Flanged ball nut, driving a carriage. X runs from its nose; angles from +Y to +Z.

- Carriage: bore 58 H7; M6 cap screws on a 71 circle at 0, ±45, 180 and 180±45°, heads sunk; cover at Z 36.
- Shaft 32; balls 3.175 on a 32.5 circle, right-hand lead 5, groove at −Z at X 17.5.
- Four loops, each with 0.08 play; two must bear each way, squeezed 0.005.
- Return tubes 5/3.6 at X 17.5, 32.5, 47.5, 62.5: middle at Z 24, 43° from Y; 47° slopes; R6 bends; legs at ±(6.32, 15.9), shoulders at Z 8.9.
- Clamp screws M3 × 5 at Y ±11.5, 0.8 sheet.
- Wipers 41.9 × 5, flush; M3 set screws 3 mm in, at 4.5 and 274.5° (nose), 247.5 and 337.5° (flange).
- Grease line M6 × 1 at −Z.
- Thrust 3 kN, crash 40 kN.
- Length ≤ 95.
- No thread grinder; 1,000 yearly.

The raceway must be hard yet keep its form, since it cannot be ground afterwards. I turn and groove the nut from 31CrMoV9, mill and drill everything, then nitride, lap and grind the register.

The groove is cut in two halves, 0.085 mm further apart than the lead asks: 0.08 takes up the play and 0.005 gives the squeeze. The shift lies at X 40, in the empty groove between the middle loops.

A flat 21.5 mm from the axis carries the tubes' middles. Round-bottomed beds take the slopes. Each leg has a 5.1 mm seat, stopping at Z 8.8 so that the tube rests on the flat and not on its shoulder, with a 3.6 mm ball way below.

The flange is 85 × 12 mm, cut at Z 32 to clear the cover. Counterbores 6.5 mm deep sink the 6 mm heads. Only 35 mm of body beside the flange fits the bore; the nose is 57 mm and enters freely. Total length is 86 mm.

CAD program (build123d, mm):

```python
"""Nut."""

from math import atan, cos, pi, radians, sin, sqrt, tan
from build123d import *

LEAD = 5
BALL_D, BALL_CIRCLE = 3.175, 32.5  # 1/8 inch balls
ARCH_R, CONTACT = 0.54 * BALL_D, 45
LOOPS, LOOP_PITCH, FIRST_LOOP = 4, 3 * LEAD, 17.5
LOOP_TURNS = 2.5
LOOP_PLAY = 0.08  # the end play that one loop would have by itself
PRELOAD = 0.005  # the nut's groove is offset by the play and this: two loops bear each way with 1.3 kN
NUT_L, NUT_CHAMFER, NUT_FILLET = 86, 0.5, 0.5
HOUSING_D, REGISTER_PLAY = 58, 0.01  # ISO 286 H7/g6 in the carriage's housing
NOSE_D, NOSE_L = 57, 35
NECK_D, NECK_L = 57, 3
FLANGE_D, FLANGE_T, FLANGE_FLAT = 85, 12, 32
TUBE_FLAT, FLAT_START, FLAT_END = 21.5, 7, 73
BORE_D = 33.5
BOLT_CIRCLE, BOLT_D = 71, 6.6
BOLT_ANGLES = [side + step for side in (0, 180) for step in (-45, 0, 45)]
COUNTERBORE_D, COUNTERBORE_L = 11, 6.5  # for ISO 4762 M6
PORT_D, PORT_CORE, PORT_L, PORT_X, PORT_ANGLE = 6, 5, 10, 79, 270  # oil port M6 x 1
OILWAY_D = 2
DRILL_POINT = 118
TUBE_D, TUBE_BEND, SKEW, SLOPE = 5, 6, 43, 47
TUBE_WALL = 0.7
LEG_INSET = 0.35  # inside the tangent, so that the ball way fades into the nut's groove with no ledge
PICK_UP = 10  # degrees above the axis, where the balls leave the groove
SEAT_Z = 8.8
SEAT_D = 5.1
BED_PLAY, BEND_PLAY = 0.15, 0.1
LIP_Z = 5.5
SCREW_D, SCREW_CORE, SCREW_CLEAR, SCREW_Y = 3, 2.5, 3.4, 11.5
SCREW_HOLE_L = 6
RECESS_D = 42
WIPER_T = 5
GRUB_INSET = 3
GRUB_ANGLES = (247.5, 337.5)  # in the flange, between the bolt holes
PITCH_R = BALL_CIRCLE / 2
ARCH_OFFSET = (ARCH_R - BALL_D / 2) * sin(radians(CONTACT))
LEAD_ANGLE = atan(LEAD / (pi * BALL_CIRCLE))
SLANT_ROOM = BALL_D / 2 * sin(radians(CONTACT)) * (1 / cos(LEAD_ANGLE) - 1)  # the axial section crosses the groove aslant
FLANK_OFFSET = ARCH_OFFSET - LOOP_PLAY / 4 - SLANT_ROOM
LEAD_OFFSET = LOOP_PLAY + PRELOAD
REGISTER_D = HOUSING_D - REGISTER_PLAY
FLANGE_X = NUT_L - FLANGE_T
NECK_X = FLANGE_X - NECK_L
LOOP_XS = [FIRST_LOOP + i * LOOP_PITCH for i in range(LOOPS)]
OFFSET_X = sum(LOOP_XS) / LOOPS  # in the empty groove between the second and third loop
TUBE_BORE = TUBE_D - 2 * TUBE_WALL
TUBE_Z = TUBE_FLAT + TUBE_D / 2
LEG_X, LEG_Y = LEAD * (LOOP_TURNS + PICK_UP / 360) / 2, PITCH_R - LEG_INSET
TOP_Y = LEG_X / tan(radians(SKEW))
KNEE_Z = TUBE_Z - (LEG_Y - TOP_Y) * tan(radians(SLOPE))
LEG = Pos(LEG_X, LEG_Y, 0)  # a leg's place in its half of a loop
HALF_LOOPS = [Location((x, 0, 0), (0, 0, turn)) for x in LOOP_XS for turn in (0, 180)]
SCREW_PLACES = [half * Pos(0, SCREW_Y, TUBE_FLAT) for half in HALF_LOOPS]
WIPER_TURNS = [360 * (x - FIRST_LOOP) / LEAD for x in (0, NUT_L)]  # each ridge lies in the groove
WIPER_PLACES = [Rot(WIPER_TURNS[0], 0, 0), Location((NUT_L, 0, 0), (WIPER_TURNS[1], 0, 180))]
DIMPLE_ANGLES = [180 + WIPER_TURNS[1] - a for a in GRUB_ANGLES]
ABOVE = (Align.CENTER, Align.CENTER, Align.MIN)


def radial(x, angle, r):
    """A place whose Z points away from the axis; the angle runs from +Y to +Z."""
    return Rot(angle - 90, 0, 0) * Pos(x, 0, r)


def grub_places(r):
    """On the axes of the wipers' set screws: two in the nose, then two in the flange."""
    return [wiper * radial(GRUB_INSET, a, r) for wiper in WIPER_PLACES for a in DIMPLE_ANGLES]


def point_length(d):
    return d / 2 / tan(radians(DRILL_POINT / 2))


def ball_helix(turns=1):
    """The line of the balls' centres, from under the axis at x = 0."""
    return Plane((0, 0, 0), (0, 0, -1), (1, 0, 0)) * Edge.make_helix(LEAD, turns * LEAD, PITCH_R)


def arch():
    """The groove's section round a ball: the shaft takes its inner half, the nut its outer."""
    wide = sqrt(ARCH_R**2 - ARCH_OFFSET**2) - FLANK_OFFSET
    deep = sqrt(ARCH_R**2 - FLANK_OFFSET**2) - ARCH_OFFSET
    corners = [(wide, 0), (0, deep), (-wide, 0), (0, -deep)]
    with BuildSketch(Plane.XZ.shift_origin((0, 0, -PITCH_R))) as section:
        with BuildLine():
            for i in range(4):
                RadiusArc(corners[i], corners[i - 1], ARCH_R)
        make_face()
    return section.sketch.face()


def coil(section, start, turns):
    """A section swept along the helix, one solid a turn."""
    turn = Solid.sweep(section, ball_helix(), is_frenet=True)
    return [Pos(start + i * LEAD, 0, 0) * turn for i in range(turns)]


def drilling(d, depth, core):
    """A blind hole down from z = 0 that ends in the point of its core drill."""
    with BuildPart() as hole:
        with Locations(Plane.YX):
            Cylinder(d / 2, depth, align=ABOVE)
        with Locations(Plane.YX.offset(depth)):
            Cone(core / 2, 0, point_length(core), align=ABOVE)
    return hole.part


def tube_line(start=LIP_Z):
    """The tube's centre line: up a leg, up the slope, and on to the middle."""
    with BuildLine(mode=Mode.PRIVATE) as line:
        FilletPolyline((LEG_X, LEG_Y, start), (LEG_X, LEG_Y, KNEE_Z), (LEG_X, TOP_Y, TUBE_Z), (0, 0, TUBE_Z), radius=TUBE_BEND)
    return line.wire()


def tube_bed():
    """The round-bottomed slot that takes a slope of the tube and its bends from above."""
    _, knee, _, bend, _ = tube_line().order_edges()
    rim = Polyline(knee @ 1, (LEG_X, TOP_Y, TUBE_Z), (LEG_X, LEG_Y + BED_PLAY, TUBE_Z), knee @ 0 + (0, BED_PLAY), knee @ 0)
    above = Pos(0, -BED_PLAY) * make_face([knee, *rim.edges()])
    with BuildPart() as bed:
        extrude(above, BED_PLAY, both=True)
        offset(amount=TUBE_D / 2)
        with BuildSketch(Plane(bend ^ 0)):
            Circle(TUBE_D / 2 + BEND_PLAY)
        sweep(path=bend)
    return bed.part


nose, register, neck, rim, c = NOSE_D / 2, REGISTER_D / 2, NECK_D / 2, FLANGE_D / 2, NUT_CHAMFER
turns = NUT_L // LEAD // 2 + 1
halves = coil(arch(), OFFSET_X - LEAD_OFFSET / 2 - turns * LEAD, turns) + coil(arch(), OFFSET_X + LEAD_OFFSET / 2, turns)
groove, bed = [Rot(180, 0, 0) * turn for turn in halves], tube_bed()
ball_way = drilling(TUBE_BORE, SEAT_Z, TUBE_BORE)
screw_hole = drilling(SCREW_D, SCREW_HOLE_L, SCREW_CORE)
port = drilling(PORT_D, PORT_L, PORT_CORE)
with BuildPart() as nut:
    with BuildSketch():
        Polygon((0, RECESS_D / 2), (0, nose), (NOSE_L, nose), (NOSE_L + c, register), (NECK_X - c, register),
                (NECK_X, neck), (FLANGE_X, neck), (FLANGE_X, rim), (NUT_L, rim), (NUT_L, RECESS_D / 2),
                (NUT_L - WIPER_T, RECESS_D / 2), (NUT_L - WIPER_T, BORE_D / 2), (WIPER_T, BORE_D / 2),
                (WIPER_T, RECESS_D / 2), align=None)
        chamfer([v for v in vertices() if v.X in (0, NUT_L) or v.Y == rim], c)
        roots = (FLANGE_X, neck), (WIPER_T, RECESS_D / 2), (NUT_L - WIPER_T, RECESS_D / 2)
        fillet([vertices().sort_by_distance(root)[0] for root in roots], NUT_FILLET)
    revolve(axis=Axis.X)
    add(groove, mode=Mode.SUBTRACT)
    # Flats for the tubes and on the flange
    with BuildSketch(Plane.XZ):
        with Locations((FLAT_START, TUBE_FLAT)):
            RectangleRounded(FLAT_END - FLAT_START, rim, NUT_FILLET, align=Align.MIN)
        with Locations((FLANGE_X, FLANGE_FLAT)):
            Rectangle(FLANGE_T, rim, align=Align.MIN)
    extrude(amount=rim, both=True, mode=Mode.SUBTRACT)
    # Bed, seat and ball way of each leg
    with Locations(HALF_LOOPS):
        add(bed, mode=Mode.SUBTRACT)
    with Locations([half * LEG * Pos(0, 0, SEAT_Z) for half in HALF_LOOPS]):
        Cylinder(SEAT_D / 2, TUBE_FLAT, align=ABOVE, mode=Mode.SUBTRACT)
        add(ball_way, mode=Mode.SUBTRACT)
    with Locations(SCREW_PLACES):
        add(screw_hole, mode=Mode.SUBTRACT)
    # Bolt holes
    with Locations([Rot(a, 0, 0) * Location((NUT_L, BOLT_CIRCLE / 2, 0), (0, 90, 0)) for a in BOLT_ANGLES]):
        CounterBoreHole(BOLT_D / 2, COUNTERBORE_D / 2, COUNTERBORE_L, FLANGE_T)
    # Oil port and its way to the bore
    with Locations(radial(PORT_X, PORT_ANGLE, rim)):
        add(port, mode=Mode.SUBTRACT)
        Hole(OILWAY_D / 2, rim)
    # Holes for the wipers' set screws, drilled clear through the flange
    with Locations(grub_places(rim)):
        CounterBoreHole(SCREW_D / 2, SCREW_CLEAR / 2, rim - register, rim - PITCH_R)

result = nut.part
```
